The top of each drone leg is a laminate tube, 25 mm outside and 23 inside, gripped by a slit metal socket. Two M3 x 8 screws, one from each side on a common line, close the socket and hold the tube. Their heads seat 13.9 mm from the tube's axis, and they cross the tube 16 mm below its end through 3.2 mm holes.

The tube alone would be squeezed out of round, and its 1 mm wall cannot hold a thread. Design what goes inside it. It will be bonded in before the leg is fitted.

A level hard landing puts 88 N along the leg, and one leg may take 177 N. Legs are unscrewed for repairs, so the threads get used again. Quantity: 400 a year.

The insert has two jobs: to back the wall where the socket squeezes it, and to give the screws a thread. A solid turned disc of 6061-T6 does both.

It is 22.9 mm across, which leaves 0.05 mm all round for the adhesive, and 10 mm long, so there is material on both sides of the M3 holes. A 0.5 mm chamfer at one end leads it into the tube.

The screw tips reach to 5.9 mm from the axis, which gives 5.5 mm of thread, nearly two diameters. Each hole is drilled 7.5 mm deep from its side. The two do not meet: 7.9 mm of solid metal stays between them, so the screws can't touch and the disc stays stiff along the line of the squeeze.

It is tumbled and left bare, since it is hidden and bonded.

CAD program (CadQuery, mm):

```python
"""Leg plug. Bonded into the leg tube, it takes the socket's screws and keeps the tube round"""

import cadquery as cq

LEG_PLUG_D, LEG_PLUG_H, LEG_PLUG_THREAD = 22.9, 10, 7

plug = (
    cq.Workplane("XY")
    .workplane(offset=-LEG_PLUG_H / 2)
    .circle(LEG_PLUG_D / 2)
    .extrude(LEG_PLUG_H)
    .faces("<Z")
    .edges()
    .chamfer(0.5)
)

screw_hole = (
    cq.Workplane("YZ")
    .workplane(offset=LEG_PLUG_D / 2 - (LEG_PLUG_THREAD + 0.5))
    .circle(3 / 2)
    .extrude(LEG_PLUG_D / 2)
)

result = plug.cut(screw_hole).cut(screw_hole.mirror("YZ"))
```
